Middle layer of a diaphragm pump; it forms the pumping chamber and carries the valve sheet. Datum: centre of its lower face, z up.

- Below: a frame 22 mm square, with a 1.4 mm pin, 1 high, at (5.8, 9.4). A diaphragm is clamped outside radius 8.3. Its 9.4 mm centre plate rocks a little and rises to z = 2.8 at its rim.
- Above: a silicone valve sheet, 17 x 11 x 1 mm with R3 corners, with a 2 mm notch at (2, 5.7). On its top a bead 0.25 mm high runs round each flap, and the port head squeezes it to seal. Its flaps are 3.2 mm wide, 5 mm long when free, and 0.5 thick. The one at x = 4 lies in the sheet's upper half and swings down to let air in. The one at x = -4 lies on this plate and lifts to let it out.
- On top: a port head, 22 mm square, with a 1.6 mm pocket, 1.2 deep, at (2, 5.7). At x = -4 it has a room for the outlet flap, 4.6 x 5.7 mm with R1 corners and 0.9 deep.

Screws of 2.2 mm pass through on a 17 mm square. Air up to 0.2 bar. 20,000 a year; it must not go together wrongly.

Everything here is about thickness, because unswept air costs flow. The chamber is 3.2 mm deep, which leaves 0.4 mm above the centre plate's rim at its highest. Its wall slopes in from 8.3 to 7.0 mm radius, since the diaphragm's outer part hardly moves and needs no height. A 0.9 mm web and a 1 mm recess for the valve sheet make 5.1 mm in all.

Through the web go two openings. Under the inlet flap it is a window of 4.6 x 5.7 mm, 0.7 mm wider than the flap at each side, so the flap can swing into it. Under the outlet flap it is a 2.2 mm hole, which the 3.2 mm flap covers with 0.5 mm on each side.

A pin at (3.5, 5.7) stands 1 mm above the top face and a pocket below takes the frame's pin. Both lie off centre, so a turned plate won't close. The pin alone doesn't stop a turned sheet: it reaches only 0.5 mm over the sheet's edge, the sheet has 0.2 mm of play, and soft silicone gives way by the other 0.3 mm. So the recess has a slot, 3.4 mm wide, 1 mm deep and out to y = 8.2, for a tab on the sheet. The tab of a turned sheet lies on the plate's rim and holds the port head 1 mm off, which shows before the screws go in. With the pin at x = 2, a port head turned a quarter clockwise would close too, to within 0.1 mm: its 0.9 mm deep room for the outlet flap would come over the 1 mm pin, which would catch the room's corner by only 0.13 mm, and the screws leave 0.2 mm of play. At x = 3.5 the pin meets solid plastic in a turned port head. Two neighbours have to follow. I ask the sheet's designer for a tab 3 mm wide and 2.5 mm long on the edge at y = 5.5, centred at x = -3.5, and for the notch at x = 3.5 instead of 2. I ask the port head's designer to move its pocket from x = 2 to x = 3.5 as well. With the pocket still at x = 2 the pin would hold even a rightly placed port head 1 mm off, so the plate isn't made before both have changed. Moulded PA6 with 30% glass stays flat between the screws.

The part in build123d (millimetres):

```python
"""Chamber plate."""

import math
from build123d import *

DRAFT = 0.75
PLAY = 0.1
CLEAR = 2.4
SQUARE = 22
BOLTS = 17
CYLINDER_R = 8.3
CHAMBER_DEEP = 3.2
CHAMBER_H = 5.1
PORT_X = 4
PORT_R = 1.1
SHEET_L = 17
SHEET_W = 11
SHEET_T = 1
TAB_X, TAB_W, TAB_L = -3.5, 3, 2.5  # tab on the valve sheet's edge; on a turned sheet it holds the port head off
FLAP_W = 3.2
FLAP_L = 5
FLAP_GAP = 0.7
DECK_PIN, HEAD_PIN, PIN_R, PIN_H = (5.8, 9.4), (3.5, 5.7), 0.7, 1  # plate and port head fit one way round only
LOW = (Align.CENTER, Align.CENTER, Align.MIN)


def turned(*points):
    """A round body about z from (radius, height) points; a third number rounds that corner."""
    with BuildPart() as part:
        with BuildSketch(Plane.XZ) as profile:
            Polygon(*[p[:2] for p in points], align=None)
            for r, z, radius in (p for p in points if len(p) > 2):
                fillet(profile.vertices().sort_by_distance((r, z, 0))[0], radius)
        revolve(axis=Axis.Z)
    return part.part


def drafted(sketch, height, plane=Plane.XY, angle=DRAFT):
    """A sketch extruded from a plane, narrowing by the angle of draft."""
    with BuildPart() as part:
        with BuildSketch(plane):
            add(sketch)
        extrude(amount=height)
        sides = [f for f in part.faces() if abs(f.normal_at().dot(plane.z_dir)) < 0.5]
        draft(sides, plane, math.copysign(1, height) * angle)
    return part.part


def pump_plate(z, height):
    with BuildSketch() as outline:
        RectangleRounded(SQUARE, SQUARE, 2.5)
    return drafted(outline.sketch, height, Plane.XY.offset(z), 0.6)


def flap_room(x, more=0.0):
    """The opening that a flap swings into, or an outline so much outside it."""
    with BuildSketch() as outline:
        with Locations((x, 0)):
            RectangleRounded(FLAP_W + 2 * (FLAP_GAP + more), FLAP_L + FLAP_GAP + 2 * more, 1 + more)
    return outline.sketch


with BuildPart() as part:
    add(pump_plate(0, CHAMBER_H))
    add(turned((0, 0), (CYLINDER_R, 0), (CYLINDER_R - 1.3, CHAMBER_DEEP), (0, CHAMBER_DEEP)), mode=Mode.SUBTRACT)
    with BuildSketch(Plane.XY.offset(CHAMBER_H)):
        RectangleRounded(SHEET_L + 0.4, SHEET_W + 0.4, 3.2)
        with Locations((TAB_X, 0)):  # slot for the sheet's tab
            Rectangle(TAB_W + 0.4, SHEET_W / 2 + TAB_L + 0.2, align=(Align.CENTER, Align.MIN))
    extrude(amount=-SHEET_T, mode=Mode.SUBTRACT)
    with BuildSketch(Plane.XY.offset(2.5)):  # inlet window and outlet hole
        add(flap_room(PORT_X))
        with Locations((-PORT_X, 0)):
            Circle(PORT_R)
    extrude(amount=CHAMBER_H, mode=Mode.SUBTRACT)
    with Locations((*HEAD_PIN, CHAMBER_H - SHEET_T)):
        Cylinder(PIN_R, SHEET_T + PIN_H, align=LOW)
    with Locations(DECK_PIN):
        Cylinder(PIN_R + PLAY, PIN_H + 0.2, align=LOW, mode=Mode.SUBTRACT)
    with GridLocations(BOLTS, BOLTS, 2, 2):
        Hole(CLEAR / 2)

result = part.part
```
